Three of these hold a cylindrical underwater camera down on its rests. The barrel is 164 mm across, with a 2 mm rubber lining between it and the part. Each rest is 25 mm wide along the barrel and 212 mm across, and its flat top lies 66 mm below the barrel's axis. M6 screws come up through the rest, 96 mm to either side of the axis, into lock nuts 10 mm across flats that sit on this part. Springs under the screw heads pull each side down with 200 N, and all of that pull must reach the barrel, even when it shrinks a little at depth. The camera stays in seawater for six months at a time. Six parts are needed a year.

A half hoop of 2 mm strip, 25 mm wide like the rest, does the job. Its inside radius is 84 mm: 82 for the barrel and 2 for the rubber. The sides run straight down and turn out into ears as wide as the rest.

The ears stop 1.5 mm above the rest. If they touched it, the screws would clamp ear to rest and the barrel would come loose as it shrank. The open gap keeps the springs working on the barrel.

Each nut's corners clear the ear's bend by about 2 mm, so it sits flat. The screw pulls 11 mm from the middle of the strip's side, which gives 200 x 11 / (25 x 2² / 6) = 132 MPa, below the 205 or so at which 316 yields.

The blank is laser-cut, the ears are folded and then the hoop is rolled. Tumbling breaks the edges, and black paint follows.

The part in CadQuery (millimetres):

```python
"""Camera band."""

import cadquery as cq

CLEAR = {3: 3.4, 4: 4.5, 5: 5.5, 6: 6.6, 8: 9, 10: 11, 12: 13}
STRIP_T = 2
STRAP_GAP = 1.5
CRADLE_BELOW = 90
BAND_W = 25
BAND_BOLT = 96
REST_H = 24
REST_W = 212
BAND_LINER_T = 2
BARREL_D = 164


def hoop(d, drop, reach):
    """A strap half round a tube whose axis is the origin; its ears lie drop below that axis."""
    inner, outer = d / 2, d / 2 + STRIP_T
    bend_x, bend_z = outer + STRIP_T, 2 * STRIP_T - drop
    ear_top = STRIP_T - drop
    return (
        cq.Workplane("XZ")
        .moveTo(-reach, -drop)
        .lineTo(-bend_x, -drop)
        .tangentArcPoint((-inner, bend_z), relative=False)
        .lineTo(-inner, 0)
        .threePointArc((0, inner), (inner, 0))
        .lineTo(inner, bend_z)
        .tangentArcPoint((bend_x, -drop), relative=False)
        .lineTo(reach, -drop)
        .lineTo(reach, ear_top)
        .lineTo(bend_x, ear_top)
        .tangentArcPoint((outer, bend_z), relative=False)
        .lineTo(outer, 0)
        .threePointArc((0, outer), (-outer, 0))
        .lineTo(-outer, bend_z)
        .tangentArcPoint((-bend_x, ear_top), relative=False)
        .lineTo(-reach, ear_top)
        .close()
    )


BAND_DROP = CRADLE_BELOW - REST_H - STRAP_GAP

bolt_holes = (
    cq.Workplane("XY")
    .pushPoints([(-BAND_BOLT, 0), (BAND_BOLT, 0)])
    .circle(CLEAR[6] / 2)
    .extrude(-CRADLE_BELOW)
)

band = (
    hoop(BARREL_D + 2 * BAND_LINER_T, BAND_DROP, REST_W / 2)
    .extrude(BAND_W / 2, both=True)
    .cut(bolt_holes)
)

result = band
```
